- Nothing that slides or rolls may shed particles towards the wafer of a transport robot. This part closes the open front of its vertical lift, behind which a greased ball screw runs.
- Datum: the screw's axis. The part rests on two blocks, 23 mm in front of it. The lower block is 16 mm long, the upper 10 mm, with 400 mm between them.
- Each block has two M3 threads, 12 mm either side of the axis: 8 mm into the lower block, 5 mm into the upper.
- A plate lies on the upper block's top end and stands up to 40 mm in front of the axis, so the part must end below it.
- The carriage moves along the whole gap. Its bridge passes behind the part, up to 21 mm in front of the axis; its table passes before the part, from 26 mm on. Two wings 59 mm apart join them round the part's edges.
- No load but a wiping hand.
- 60 a year.

The carriage reaches round this cover on all four sides, and that sets its section. Between bridge and table there are 5 mm. A strip 2 mm thick, lying on the blocks, leaves 2 mm behind it and 1 mm in front. Between the wings there are 59 mm; at 56 mm wide the cover clears each wing by 1.5 mm. The 3.4 mm screw holes let it shift 0.2 mm. Extruded strip may also be 0.4 mm too wide, which is 0.2 mm a side, and bent edgewise by 1.5 mm a metre, which is 0.6 mm over this length. Together that is 1 mm, which leaves 0.5 mm. A cover 58 mm wide would have only 0.5 mm a side to begin with, so it could rub on a wing and shed particles.

To cover both blocks fully it would be 16 + 400 + 10 = 426 mm long. But so its upper end would meet the plate there with no gap, and the screw holes give only 0.2 mm. It is therefore 0.5 mm shorter at that end: it is 425.5 mm long and leaves 0.5 mm of the upper block bare. The holes are measured from that end, so an error in the sawn length falls at the lower one. As it stands upright, its own weight does not bow it towards the carriage. A wiping hand does: 20 N at mid-length press it in by about 3 mm with its ends held rigidly, and by more if they give, so it can touch the bridge. The stress is about 65 MPa at most, well below the yield of 6063-T6, and it springs back. It must be wiped only with the lift stopped.

The section is the same over the whole length, so it is cut from extruded 6063 profile and needs only four drilled holes. The front has eleven shallow grooves and chamfered edges. It is black anodised.

The part in FreeCAD (millimetres):

```python
"""Axis cover. Keeps the screw's grease and wear away from the wafer.

It is drawn lying on its back: z = 0 is the face that rests on the blocks, 23 mm in front of the screw's axis, and z points to the front.
x runs along the screw from the lower block's upper end, and -x is up.
"""

import FreeCAD as App
import Part
from FreeCAD import Vector

CLEARANCE = {2.5: 2.9, 3: 3.4, 4: 4.5, 5: 5.5, 6: 6.6}
BODY_L = 400
COVER_W = 56  # 1.5 clear of each wing
COVER_T = 2
COVER_CHAMFER = 0.8
COVER_GROOVES, COVER_GROOVE_PITCH, COVER_GROOVE = 11, 4, (1.5, 0.4)
END_BLOCK_T = 10
END_BLOCK_X = -BODY_L
END_PLATE_X = END_BLOCK_X - END_BLOCK_T
COVER_END_X = END_PLATE_X + 0.5  # clear of the plate on the upper block; the holes are measured from here
HOUSING_BLOCK = 16
END_COVER_SCREWS, HOUSING_COVER_SCREWS = ([(x, y) for y in (-12, 12)] for x in (-END_BLOCK_T / 2, HOUSING_BLOCK / 2))
COVER_SCREWS = [(END_BLOCK_X + x, y) for x, y in END_COVER_SCREWS] + HOUSING_COVER_SCREWS


def holes(places, d, depth):
    return [Part.makeCylinder(d / 2, depth, Vector(x, y, z - depth)) for x, y, z in places]


# Section as (y, z), with the grooves in its front
section = [(-COVER_W / 2, 0), (-COVER_W / 2, COVER_T - COVER_CHAMFER), (-COVER_W / 2 + COVER_CHAMFER, COVER_T)]
groove_w, groove_depth = COVER_GROOVE
for i in range(COVER_GROOVES):
    y = (i - (COVER_GROOVES - 1) / 2) * COVER_GROOVE_PITCH
    section += [
        (y - groove_w / 2, COVER_T),
        (y - groove_w / 2, COVER_T - groove_depth),
        (y + groove_w / 2, COVER_T - groove_depth),
        (y + groove_w / 2, COVER_T),
    ]
section += [(COVER_W / 2 - COVER_CHAMFER, COVER_T), (COVER_W / 2, COVER_T - COVER_CHAMFER), (COVER_W / 2, 0)]

outline = Part.makePolygon([Vector(COVER_END_X, y, z) for y, z in section + section[:1]])
part = Part.Face(outline).extrude(Vector(HOUSING_BLOCK - COVER_END_X, 0, 0))
part = part.cut(holes([(x, y, COVER_T) for x, y in COVER_SCREWS], CLEARANCE[3], COVER_T))

result = part
Part.show(result)
```
